This part joins a mop disc to its drive in a floor robot, so that the user can pull the disc off downward and push it back without looking. The datum is the lower end face of a steel shaft, 5.8 mm before knurling, with a flat 2.4 mm from its axis; knurl and flat run up for 9.7 mm, where the shaft becomes a full 6 mm round, and the face of the gearbox bush is at +10. From below comes the disc's 9 mm hexagon, which ends at the shaft's face and is held there by its own magnet, with the disc's plate 6 mm below the datum, and all this passes through a 16 mm hole in the floor pan. Torque is 0.2 N m at 160 rpm and 0.9 N m at a stall, in dirty water; 120,000 a year.

The magnet already holds the disc, so the coupler only has to turn it and stay on the shaft. I mould it in acetal, which takes up little water and slides well on the hexagon.

The lower part is a hexagonal socket, 9.2 mm across flats and 5.6 mm deep, with a slight taper for the mould. Its 0.2 mm of play lets the disc turn a little over 2° before the hexagon's six corners bear. At 0.9 N m each corner carries about 62 N; on a strip 0.5 mm wide and 4.6 mm long that is 27 MPa, well under the 65 MPa or so at which acetal yields.

A plain socket would be hard to find without looking: its mouth would be less than 0.2 mm wider than the hexagon on each side. So the mouth has a 0.8 mm chamfer at 45° along all six sides. The hexagon, at most 10.4 mm over its corners, then lies in the 10.8 mm mouth at any angle and drops in as the disc is turned. That leaves the hexagon 4.6 mm of full socket to bear on, and a rim of about 0.8 mm at the corners. Outside, the skirt is 14 mm across. That leaves about 1.7 mm of wall at the corners above the chamfer and a 1 mm gap in the floor pan's hole. It ends 0.6 mm above the disc's plate, so the skirt doesn't keep the magnet from closing. Nor does the socket's floor, which lies 0.2 mm above the shaft's face: if it were level with that face, a coupler 0.1 mm too long would stop the hexagon that far short of the shaft.

The upper part is 11 mm across and pressed on the shaft. Its bore grips only the last 5.8 mm, 0.08 mm undersize; above that it is wider, so the shaft enters straight. It stops 0.3 mm short of the bush.

CAD program (build123d, mm):

```python
"""Mop coupler. Pressed on the output shaft; the disc's hexagon plugs in from below.

Origin on the shaft's axis, 18 mm above the shaft's lower end face; z points up.
"""

from build123d import *

THIN = 2.0
DRAFT = 1.0
TALL_DRAFT = 0.6
SHAFT_FLAT = 2.4
SHAFT_END = -18
KNURL_D = 5.8  # the shaft's ends before knurling; their crests still pass through the bush
BUSH_LOW = -8
END_PLAY = 0.3
MOP_CASE_Z = 31
MOP_HEX = 9
CLOTH_T = 5


def rect(x0, x1, y0, y1, r=0):
    with BuildSketch() as sketch:
        with Locations(((x0 + x1) / 2, (y0 + y1) / 2)):
            RectangleRounded(abs(x1 - x0), abs(y1 - y0), r) if r else Rectangle(abs(x1 - x0), abs(y1 - y0))
    return sketch.sketch


def discs(d, spots=((0, 0),)):
    with BuildSketch() as sketch:
        with Locations(*(spot[:2] for spot in spots)):
            Circle(d / 2)
    return sketch.sketch


def hexagon(across_flats):
    with BuildSketch() as sketch:
        RegularPolygon(across_flats / 2, 6, major_radius=False)
    return sketch.sketch


def flatted(d, flat):
    """A round with one flat."""
    return discs(d) & rect(-d, flat, -d, d)


def prism(profiles, z0, z1, taper=DRAFT, plane=Plane.XY):
    """Solids that have the profiles at z0 and narrow by the draft toward z1."""
    way, start, solids = plane.z_dir * (1 if z1 > z0 else -1), plane.offset(z0), []
    for profile in profiles if isinstance(profiles, list) else [profiles]:
        for face in profile.faces():
            solid = Solid.extrude(start * face, way * abs(z1 - z0))
            sides = [side for side in solid.faces() if abs(side.normal_at().dot(way)) < 0.5]
            solids.append(solid.draft(sides, Plane(start.origin, z_dir=way), taper) if taper else solid)
    return solids


def pad(*args, **words):
    add(prism(*args, **words))


def pocket(*args, **words):
    add(prism(*args, **words), mode=Mode.SUBTRACT)


def seat(profile, relief, z0, z1, grip=6):
    """A bore that grips near z0 only; the rest is wider and has draft."""
    step = z0 + (grip if z1 > z0 else -grip)
    pocket(profile, z0, step, 0)
    pocket(relief, step, z1, -TALL_DRAFT)


def shaft_seat(z0, z1):
    """A press fit on the output shaft's knurl and flat; the shaft enters at z1."""
    seat(flatted(KNURL_D - 0.08, SHAFT_FLAT - 0.04), flatted(KNURL_D + 0.3, SHAFT_FLAT + 0.1), z0, z1)


top, low = BUSH_LOW - END_PLAY, CLOTH_T + THIN + 0.6 - MOP_CASE_Z
with BuildPart() as coupler:
    pad(discs(14), low, SHAFT_END + THIN)
    pad(discs(11), SHAFT_END, top)
    pocket(hexagon(MOP_HEX + 0.2), low, SHAFT_END + 0.2, TALL_DRAFT)  # the hexagon lands on the shaft, not on this floor
    pocket(hexagon(MOP_HEX + 1.8), low, low + 1, 45)  # lead-in, 0.8 on each side
    shaft_seat(SHAFT_END, top)

result = coupler.part
```
